- Holds a small battery at the right of a robot's waist, where other robots may bump it.
- Datum: middle of the battery's underside; x toward the torso, y backward, z up.
- Battery: 16 x 26 x 45 mm (x, y, z), edges rounded 4 mm, 40 g, of soft lithium polymer cells, which a hard knock can pierce and set alight. It goes in from outboard and is changed often; a strap round battery and case keeps it in. Its lead leaves the top near y 5; its charge and balance leads leave the outboard face at y 2 to 5, z 6 to 25.
- Shelf: underside at z 19, with M2.5 nuts at x 5, y 21 and 31. Its opening round the case reaches x 11 and y 16.
- A screw on the torso at y 10, z 26.5 must be reachable by driver through the empty case.
- Falls are taken as 40 g: about 16 N on the battery.
- Four a year, indoors.

A rounded pocket with a bracket on one side would need a mould or several joined pieces. For four a year I print it in PA12 powder, which needs no tooling and is tough enough for knocks. The open side faces up in the build.

The walls are 1.6 mm, with 0.3 mm of play on each side of the battery in height and width. The pocket is exactly 16 mm deep, so the battery sits flush with the rim and the strap presses on it through a cover plate. Outside, the case reaches x 9.6 and y 14.9, within the shelf's opening.

A 4 mm thick lug runs back under the shelf, with two 2.7 mm holes. The battery and its 3 g plate hang about 26 mm from the screws, so 17 N makes 0.4 N m; two 1.6 mm ribs below the lug carry that into the wall.

A notch in the top lets the lead out, and a 5.5 mm hole in the inner wall passes the driver.

The battery goes in from outboard, so the case can't close over its outer face: all 26 x 45 mm of it would lie bare to other robots but for the strap. I therefore ask the battery's designer for a 2 mm ABS plate, 29 x 48 mm with corners rounded 5 mm, put on each battery with thin double-sided tape. Under the strap it laps the rim by 1.2 mm all round, so that the case takes part of a knock. A slot from its lower edge lets the charge and balance leads out. It is 4 mm wide (y 1.5 to 5.5), so that the leads, up to 3 mm thick, slip in one by one, and 7 mm wide (y 0 to 7) from z 20 to 27, where two lie side by side. A thin edge could still reach the cells through this slot. Until a battery has its plate, its outer face is bare, and it must not go into play.

CAD program (FreeCAD, mm):

```python
"""Logic case.  The pack goes in from outboard, and a plate taped to it laps the rim; the origin is the middle of the pack's underside."""

import FreeCAD as App
import Part
from FreeCAD import Vector

SHEET = 2
CLEAR = {2: 2.2, 2.5: 2.7, 3: 3.2}
WAIST_Y = -16
SHELF_H = 36
SHELF_SCREW_H = 41.5
SHELF_SCREW_Y = (WAIST_Y - 9, WAIST_Y + 9)
LOGIC_PACK, LOGIC_PACK_AT, LOGIC_ROUND = (16, 26, 45), (-47, -35, 15), 4  # at the middle of its underside
CASE_WALL, CASE_PLAY, CASE_LUG = 1.6, 0.3, 4
CASE_INBOARD, CASE_HALF = LOGIC_PACK[0] / 2 + CASE_WALL, LOGIC_PACK[1] / 2 + CASE_PLAY + CASE_WALL
PACK_BOLTS = [(-42, -14), (-42, -4)]
THROUGH = 200


def block(x0, x1, y0, y1, z0, z1):
    return Part.makeBox(x1 - x0, y1 - y0, z1 - z0, Vector(x0, y0, z0))


def rounded(x0, x1, half, z0, z1, radius, end_radius):
    """A block with its edges along x rounded, then the edges of its inboard end."""
    shape = block(x0, x1, -half, half, z0, z1)
    shape = shape.makeFillet(radius, [e for e in shape.Edges if e.BoundBox.XLength > 1])
    return shape.makeFillet(end_radius, [e for e in shape.Edges if e.CenterOfMass.x > x1 - 0.01])


x, y, h = LOGIC_PACK_AT
rim, low, high = -LOGIC_PACK[0] / 2, -CASE_PLAY - CASE_WALL, LOGIC_PACK[2] + CASE_PLAY + CASE_WALL
bolts, shelf = [(a - x, b - y) for a, b in PACK_BOLTS], SHELF_H - SHEET - h

case = rounded(rim, CASE_INBOARD, CASE_HALF, low, high, LOGIC_ROUND + CASE_WALL, LOGIC_ROUND)

root, end, half = CASE_HALF - LOGIC_ROUND, bolts[1][1] + 5, CASE_INBOARD - bolts[0][0]
middle = bolts[0][0]
corners = [(root, shelf), (end, shelf), (end, shelf - CASE_LUG), (CASE_HALF, shelf - 13), (root, shelf - 13)]
points = [Vector(middle - half, a, b) for a, b in corners]
lug = Part.Face(Part.makePolygon(points + points[:1])).extrude(Vector(2 * half, 0, 0))  # a ribbed lug under the shelf
case = case.fuse(lug).removeSplitter()
rib = half - CASE_WALL
case = case.cut(block(middle - rib, middle + rib, CASE_HALF, end, 0, shelf - CASE_LUG))
for a, b in bolts:
    case = case.cut(Part.makeCylinder(CLEAR[2.5] / 2, 2 * THROUGH, Vector(a, b, -THROUGH)))

pocket = rounded(rim, rim + LOGIC_PACK[0], CASE_HALF - CASE_WALL, low + CASE_WALL, high - CASE_WALL, LOGIC_ROUND, LOGIC_ROUND - CASE_WALL)
case = case.cut(pocket)

lead = block(rim - 4, 4, 1, 8, high - LOGIC_ROUND, high)  # way for the pack's lead
lead = lead.makeFillet(2, [e for e in lead.Edges if e.BoundBox.ZLength > 1])
case = case.cut(lead)

screw = Vector(0, SHELF_SCREW_Y[0] - y, SHELF_SCREW_H - h)
case = case.cut(Part.makeCylinder(5.5 / 2, LOGIC_PACK[0], screw, Vector(1, 0, 0)))  # way to the shelf's screw

result = case.removeSplitter()
Part.show(result)
```
